Please design the contact tip for a copper finger in a 200 A transfer switch. It sits on the finger's edge, which is 5 mm thick and flat for 14 mm, centred 23 mm from the finger's pivot. Beside the finger a steel piece stands 1 mm proud of that edge, and the arc must not reach it first. The tip meets a fixed pad 15 mm wide and 7.5 mm long. It lands at about 2 m/s, tilted by almost 2 degrees, then rolls flat under 7 to 9 N. It carries 100 A continuously, up to 10 kA for an instant in a fault, and must not weld. In such a fault a yoke round the fixed contact pulls on the steel piece; yoke and spring then hold the finger with 73 N, against the 60 N with which the current drives it off. Each switch has four fingers with a tip on both edges: 24,000 a year.

Silver tin oxide conducts nearly like silver, and its oxide keeps the faces from welding. It is pressed from powder and sintered to size, which wastes no silver.

The pad is 5 mm wide, like the finger, and 7 mm long, just inside the 7.5 mm of its partner. A thickness of 1.5 mm puts its face 0.5 mm ahead of the steel beside it, so the arc starts on silver and there is some depth to wear away.

Because the finger lands tilted, an end of the pad touches first. Both end edges of the face have 0.5 mm chamfers, so no sharp corner digs in. A flat of 6 x 5 mm remains for the closed position. The back is plain, and needs a thin layer of fine silver for brazing, because braze hardly wets the oxide.

The model, in build123d:

```python
"""Moving pad."""

from build123d import *

FINGER_T = 5
PAD_T = 1.5
MOVING_PAD_L = 7


def rect(x0, x1, y0, y1, r=0):
    with BuildSketch() as sketch:
        with Locations(((x0 + x1) / 2, (y0 + y1) / 2)):
            Rectangle(abs(x1 - x0), abs(y1 - y0))
        if r:
            fillet(sketch.vertices(), r)
    return sketch.sketch


def rects(w, h, places=((0, 0),), r=0):
    with BuildSketch() as sketch:
        for x, y in places:
            add(rect(x - w / 2, x + w / 2, y - h / 2, y + h / 2, r))
    return sketch.sketch


def pad(sketch, start, end, along="z", draft=0, mode=Mode.ADD):
    """Extrudes a sketch from start to end, narrowing by the draft. Along x the sketch is (y, z), along y it is (x, z)."""
    plane, way = {"x": (Plane.YZ, 1), "y": (Plane.XZ, -1), "z": (Plane.XY, 1)}[along]
    with BuildPart() as feature:
        extrude(sketch, amount=abs(end - start), dir=(0, 0, 1), taper=draft)
        if way * (end - start) < 0:
            mirror(about=Plane.XY, mode=Mode.REPLACE)
    add(plane.offset(way * start).location * feature.part, mode=mode)


with BuildPart() as contact:
    pad(rects(FINGER_T, MOVING_PAD_L), 0, PAD_T)
    chamfer(contact.edges().filter_by(Axis.X).group_by(Axis.Z)[-1], 0.5)

result = contact.part
```
